A round position sensor in a motor must turn freely in its seat while its zero is set, and then be locked by three of these pieces, spaced at 120 degrees; that makes 9,000 a year. Each is held by an M3 screw, pulling 1 kN, on an 8 mm boss centred 31.5 mm from the sensor's axis, and presses on the sensor's rim, which is 52.4 mm across, stands 0.2 mm above the boss and is only 1.45 mm wide before the 49.5 mm body rises from it.

The narrow rim sets the length. From the screw to the rim's edge is 31.5 - 26.2 = 5.3 mm. The nose is 6.5 mm long, so it overlaps the rim by 1.2 mm and still clears the body by 0.25 mm.

The heel is 5 mm long and rests on the boss. Because the rim stands 0.2 mm proud, the clamp tilts slightly and always bears on nose and heel. A flat piece is enough, stamped from S355 strip.

With the heel bearing about 4 mm behind the screw, the nose takes 4 / 9.3 of the 1 kN, or 430 N. Beside the 3.4 mm hole, 6.6 mm of width remains. At 3 mm thick, bending there is 430 x 5.3 / (6.6 x 3² / 6) = 230 MPa. At 2 mm it would be about 520 MPa, above the steel's 355 MPa yield.

The clamp is 10 mm wide with 2 mm corner radii.

CAD program (FreeCAD, mm):

```python
"""Resolver clamp."""

import FreeCAD as App
import Part
from FreeCAD import Vector

CLAMP_T, CLAMP_W, CLAMP_NOSE, CLAMP_HEEL, CLAMP_CORNER_R = 3, 10, 6.5, 5, 2
CLEARANCE = {2: 2.2, 3: 3.4, 4: 4.5, 5: 5.5}  # holes for screws

clamp = Part.makeBox(CLAMP_HEEL + CLAMP_NOSE, CLAMP_W, CLAMP_T, Vector(-CLAMP_NOSE, -CLAMP_W / 2, 0))
corners = [e for e in clamp.Edges if e.BoundBox.ZLength > CLAMP_T / 2]
clamp = clamp.makeFillet(CLAMP_CORNER_R, corners)
clamp = clamp.cut(Part.makeCylinder(CLEARANCE[3] / 2, CLAMP_T + 2, Vector(0, 0, -1)))

result = clamp
Part.show(result)
```
